A pool robot crawls on two endless belts, so 60,000 of them are needed a year. Each runs round a 28-tooth wheel and a 15-tooth wheel whose axles are fixed 311.6 mm apart, with no adjustment. Their rims carry the belt at radii of 66 and 34.5 mm. From the inner side plate as datum, the rims span 1.5 to 41.5 mm and a side cover starts at 43.5 mm. The wheels' tooth gaps are 3.1 mm deep up to 24.5 mm and 5.8 mm deep beyond.

The large wheel pulls with 49 N at its rated load, and with up to 102 N when the robot is stuck and the motor reaches its current limit. The belt has to grip wet tiles on floor and wall, stay on in turns, and survive chlorine and sun. The outside may stand up to 8 mm above the rims.

With fixed axles, the belt must supply its own tension. TPU of about 30 MPa stretches enough for that. The loop is moulded 1.1% short: 30 x 41 x 3 x 0.011, or about 40 N in each run. Driving shifts tension from one run to the other, so neither goes slack below 80 N, well over the 49 N pull, while the belt is new. TPU kept stretched can lose about half of its tension in time, and then a run goes slack from 40 N. At 102 N that run, 310 mm long, hangs loose by 310 x (102 - 40) / (30 x 41 x 3), or about 5 mm. The belt still can't jump a tooth: to lift 5.5 mm out of the gaps round half a wheel, it needs 3.14 x 5.5, or about 17 mm.

The web is 3 mm thick. Inside are 63 teeth at about 15 mm pitch, each behind an outer rib. They are 2.8 mm high near the side plate and 5.5 mm near the cover. The tall part runs against the step in the wheels on one side and the cover on the other, which keeps the belt on in turns.

The outer ribs are 4 mm high and 38 mm long, with a fine groove along the top. The loop is symmetric about the line of the axles, so one mould serves both sides.

CAD program (build123d, mm):

```python
"""Track. One moulding serves both sides: it is symmetric about the line of the axles.

z = 0 is the middle of its width, 22 mm out from the side plate, and z points to the side cover.
TRACK_X and GUIDE_X count from the robot's middle, where the outer face of the side plate is at 130.5.
"""

import math
from build123d import *

DRAFT = 0.6
UP = (0, 0, 1)
RIGHT = (1, 0, 0)
LEFT = (-1, 0, 0)
BACK = (0, 1, 0)
FRONT_R, REAR_R = 41.5, 73
FRONT, REAR = (-160, FRONT_R), (150, REAR_R)
SPAN = math.dist(FRONT, REAR)
RAKE = math.degrees(math.atan2(REAR[1] - FRONT[1], REAR[0] - FRONT[0]))
TRACK_X, TRACK_W, TRACK_WEB = 152.5, 41, 3
RIBS, RIB_H, RIB_W, RIB_L, RIB_GROOVE = 63, 4, 9, 38, (1.2, 1)
COG_H, COG_ROOT, COG_FLANK = 2.8, 6.6, 20  # the track's inner teeth, one behind each rib
GUIDE_X, GUIDE_H, GUIDE_PLAY = 155, 5.5, 0.5  # beyond a step in the wheels they are tall, and run between that step and the side cover
TREAD = RIB_H + TRACK_WEB
STRETCH = 0.011


def lean(length, angle=DRAFT):
    return length * math.tan(math.radians(angle))


def polar(r, angle, centre=(0, 0)):
    return centre[0] + r * math.cos(math.radians(angle)), centre[1] + r * math.sin(math.radians(angle))


def facing(at, way):
    return Plane(origin=at, x_dir=BACK if abs(way[0]) == 1 else RIGHT, z_dir=way)


def pad(at, w, h, length, way=UP, r=0, draft=DRAFT):
    """A rectangular boss, rib or pocket, w by h at its start, that narrows along way."""
    with BuildPart() as block:
        with BuildSketch(facing(at, way)):
            RectangleRounded(w, h, r) if r else Rectangle(w, h)
        extrude(amount=length, taper=draft)
    return block.part


def teardrop(inset):
    """The outline round both wheels, inset from the tips of the track's ribs; x runs from the front axle to the rear one."""
    front, rear, edge = FRONT_R - inset, REAR_R - inset, 90 + RAKE
    with BuildSketch() as outline:
        with BuildLine():
            nose = ThreePointArc(polar(front, edge), (-front, 0), polar(front, -edge))
            heel = ThreePointArc(polar(rear, -edge, (SPAN, 0)), (SPAN + rear, 0), polar(rear, edge, (SPAN, 0)))
            Line(nose @ 1, heel @ 0)
            Line(heel @ 1, nose @ 0)
        make_face()
    return outline.sketch


def track_path(s):
    """Place and outward direction at s along the middle of the fitted track's web, from behind the rear axle over the top; x runs from the front axle to the rear one."""
    front, rear, edge = FRONT_R - RIB_H - TRACK_WEB / 2, REAR_R - RIB_H - TRACK_WEB / 2, 90 + RAKE
    heel, run = math.radians(edge) * rear, REAR[0] - FRONT[0]
    if s > TRACK_LENGTH / 2:
        (x, y), angle = track_path(TRACK_LENGTH - s)
        return (x, -y), -angle
    if s < heel:
        return polar(rear, math.degrees(s / rear), (SPAN, 0)), math.degrees(s / rear)
    if s < heel + run:
        return polar(s - heel, edge + 90, polar(rear, edge, (SPAN, 0))), edge
    angle = edge + math.degrees((s - heel - run) / front)
    return polar(front, angle), angle


TRACK_LENGTH = 2 * (REAR[0] - FRONT[0]) + math.pi * (FRONT_R + REAR_R - 2 * RIB_H - TRACK_WEB) + math.radians(2 * RAKE) * (REAR_R - FRONT_R)


def cog(height):
    """A tooth inside the track, whose web has its middle at the origin."""
    inner, root = -TRACK_WEB / 2, COG_ROOT / 2
    half = [(inner - height, root - lean(height, COG_FLANK)), (inner + 0.5, root + lean(0.5, COG_FLANK))]
    with BuildSketch() as section:
        Polygon(*[(x, -y) for x, y in half], *reversed(half), align=None)
    return section.sketch


ribs, guide = [Location(*track_path(k * TRACK_LENGTH / RIBS)) for k in range(RIBS)], GUIDE_X + GUIDE_PLAY - TRACK_X
with BuildPart() as rib:
    add(pad((TRACK_WEB / 2 - 0.5, 0, 0), RIB_W, RIB_L, RIB_H + 0.5, RIGHT, draft=20))
    add(pad((TRACK_WEB / 2 + RIB_H, 0, 0), RIB_GROOVE[0], TRACK_W, RIB_GROOVE[1], LEFT, draft=10), mode=Mode.SUBTRACT)
with BuildPart() as track:
    with BuildSketch():
        add(teardrop(RIB_H))
        add(teardrop(TREAD), mode=Mode.SUBTRACT)
        with Locations(*ribs):
            add(cog(COG_H))
    extrude(amount=TRACK_W / 2, both=True)
    with BuildSketch(Plane.XY.offset(guide)):
        with Locations(*ribs):
            add(cog(GUIDE_H))
    extrude(amount=TRACK_W / 2 - guide)
    with Locations(*ribs):
        add(rib.part)
    scale(by=1 - STRETCH, about=((SPAN + REAR_R - FRONT_R) / 2, 0, 0))

result = track.part
```
